Join a fan's 3 mm shaft to its rotor, a steel cup with a 0.8 mm floor and an 8 mm hole. Take the floor's outer face as zero, with plus outward.

- Shaft: hardened, 3.02 mm at most (3 mm s6) over its last 4.5 mm, pressed in from inside; its end stands at +0.2.
- Outside: the fan's front plane is at +0.8, and nothing may pass it. All places here are with the rotor fully in; its end float lets it move 0.3 mm outward.
- Inside: a fixed ring of 7.6 mm bore begins at -4.2, and a fixed cap round the shaft at -5.0.

The joint carries about 1 N along the axis and the rotor's weight. The drive torque does not pass through it. It must hold the shaft square to the cup, for good. 40,000 a year.

The floor is too thin to hold a shaft square, so the boss gives it 4 mm of bore. It is turned in one chucking, which keeps bore and flange true to each other. The flange, 11 mm across and 1.4 mm thick, bears on the floor from inside.

An 8 mm neck passes through the hole and is staked outward to a head 10.4 mm across. That overlaps the hole by 1.2 mm all round. This needs a brass that spreads without cracking, hence C260 and not a leaded free-cutting grade. The head is 0.4 mm high, with its outer edge rounded by 0.2 mm. It clears the front plane by 0.4 mm with the rotor fully in, and by 0.1 mm, at +0.7, with the 0.3 mm of end float taken up. A 0.6 mm head would then stand at +0.9, 0.1 mm past the plane. The punch's marks are 0.15 mm deep, which leaves 0.25 mm of head under them. A dish in its middle leaves a thin wall for the punch to spread.

The bore is 3 mm H7, 3.000 to 3.010 mm, and the shaft's s6 is 3.014 to 3.020 mm, so it presses in with 0.004 to 0.020 mm of interference. Below the flange the body narrows to 6 mm and ends at -4.4. It dips 0.2 mm into the fixed ring with 0.8 mm all round, and stays 0.6 mm off the cap.

The model, in FreeCAD:

```python
"""Boss, drawn as staked; it is turned with a straight neck. The floor's outer face, the brief's zero, is at z = 24.2, and +Z points outward."""

import FreeCAD as App
import Part
from FreeCAD import Vector

BUSH_BORE = 3
CUP_T = 0.8
HUB_TOP = 24.2
BOSS_Z, BOSS_D, BOSS_FLANGE_D, BOSS_FLANGE_T, BOSS_NECK_D = 19.8, 6, 11, 1.4, 8
BOSS_HEAD_D, BOSS_HEAD_T, BOSS_DISH_D, BOSS_DISH_FLOOR_D, BOSS_DISH_Z = 10.4, 0.4, 6.6, 5, 23.8  # the head stays behind the front plane through the end float


def boss_body():
    """The boss's section below the cup's top face, from the floor of its dish round to the neck."""
    seat = HUB_TOP - CUP_T
    return [(BOSS_DISH_FLOOR_D / 2, BOSS_DISH_Z), (BUSH_BORE / 2, BOSS_DISH_Z), (BUSH_BORE / 2, BOSS_Z), (BOSS_D / 2, BOSS_Z), (BOSS_D / 2, seat - BOSS_FLANGE_T),
            (BOSS_FLANGE_D / 2, seat - BOSS_FLANGE_T), (BOSS_FLANGE_D / 2, seat), (BOSS_NECK_D / 2, seat)]


def rim(shape, d, z):
    """The circular edges of diameter d at height z."""
    return [e for e in shape.Edges
            if isinstance(e.Curve, Part.Circle) and abs(e.Curve.Radius - d / 2) < 1e-5 and abs(e.Curve.Center.z - z) < 1e-5]


top = HUB_TOP + BOSS_HEAD_T
section = [*boss_body(), (BOSS_NECK_D / 2, HUB_TOP), (BOSS_HEAD_D / 2, HUB_TOP), (BOSS_HEAD_D / 2, top), (BOSS_DISH_D / 2, top)]
points = [Vector(x, 0, z) for x, z in section]
boss = Part.Face(Part.makePolygon(points + points[:1])).revolve(Vector(0, 0, 0), Vector(0, 0, 1), 360)
boss = boss.makeFillet(0.2, rim(boss, BOSS_HEAD_D, top))
boss = boss.makeFillet(0.5, rim(boss, BOSS_DISH_D, top))

# marks of the staking punch
mark = Part.makeBox(1.4, 1.4, 0.3, Vector(BOSS_HEAD_D / 2 - 0.7, -0.7, top - 0.15))
marks = [mark.rotated(Vector(0, 0, 0), Vector(0, 0, 1), 60 * i) for i in range(6)]

result = boss.cut(marks)
Part.show(result)
```
